A depth camera on a robot's deck tilts by hand from level to 70° down, and this is the fixed half of its hinge. The tilt axis runs across the robot, 4 mm above the flat deck. The moving half is 50 mm wide with a 0.5 mm friction washer at each end, and an M3 screw enters it from either side along the axis. Its front edge must swing down until it touches the deck. When level, its rear edge comes to rest on the base 2 mm above the deck, 21 to 24 mm behind the axis. The deck has four clearance holes for M3, 29 mm to either side of the middle, 11 and 23 mm behind the axis. The camera weighs 290 g. One per robot, 300 a year.

At 300 a year a milled part needs no tool, and ears cut from the solid keep both bores in line. So the base is milled from 6061-T6 and finished black.

It starts as a plate 66 × 32 mm and 2 mm thick, which puts the rest for the moving half at the right height. Along its front stand two ears, 8 mm high and rounded about the axis. Each is 7.5 mm wide, a long support for an M3 screw in a 3.2 mm bore.

Between the ears an opening 51 mm wide goes right through the plate and reaches 7 mm behind the axis. The width takes the moving half and both washers. The missing floor lets its front edge pass down to the deck, which then serves as the lower stop.

The four 3.4 mm fixing holes lie 4 mm outside the moving half's ends, so their screw heads stay clear of it at every angle. Rear corners are rounded to 4 mm.

The model, in CadQuery:

```python
"""Hinge base. The origin lies on the tilt axis, midway between the ears: x runs along the axis, +y to the rear, and the deck is at z = -4."""

import cadquery as cq

CLEAR = {3: 3.4, 4: 4.5, 5: 5.5, 6: 6.6}  # clearance holes
WASHER = {3: (3.2, 7, 0.5), 4: (4.3, 9, 0.8), 6: (6.4, 12, 1.6)}  # bore, outside, thickness
CAMERA_FOOT = (50, 28, 7)
HINGE_H = 4
EAR_R = 4
EAR_W = 7.5
LEAF_T = 2
LEAF_L = 28
HINGE_GAP, HINGE_GAP_R, HINGE_BORE = 7, 2.5, 3.2
HINGE_CORNER = 4
EAR_X = CAMERA_FOOT[0] / 2 + WASHER[3][2]
HINGE_SCREWS = [(side * 29, y) for side in (-1, 1) for y in (11, 23)]

leaf = (
    cq.Workplane("XY", origin=(0, -EAR_R, -HINGE_H))
    .box(2 * (EAR_X + EAR_W), LEAF_L + EAR_R, LEAF_T, centered=(True, False, False))
    .edges("|Z and >Y")
    .fillet(HINGE_CORNER)
)
ears = (
    cq.Workplane("YZ")
    .moveTo(-EAR_R, -HINGE_H)
    .lineTo(EAR_R, -HINGE_H)
    .lineTo(EAR_R, 0)
    .threePointArc((0, EAR_R), (-EAR_R, 0))
    .close()
    .extrude(EAR_X + EAR_W, both=True)
)
gap = (
    cq.Workplane("XY")
    .box(2 * EAR_X, 2 * HINGE_GAP, 2 * HINGE_H)
    .edges("|Z")
    .fillet(HINGE_GAP_R)
)
bore = cq.Workplane("YZ").circle(HINGE_BORE / 2).extrude(EAR_X + EAR_W, both=True)
screws = (
    cq.Workplane("XY", origin=(0, 0, -HINGE_H))
    .pushPoints(HINGE_SCREWS)
    .circle(CLEAR[3] / 2)
    .extrude(LEAF_T)
)

result = leaf.union(ears).cut(gap).cut(bore).cut(screws)
```
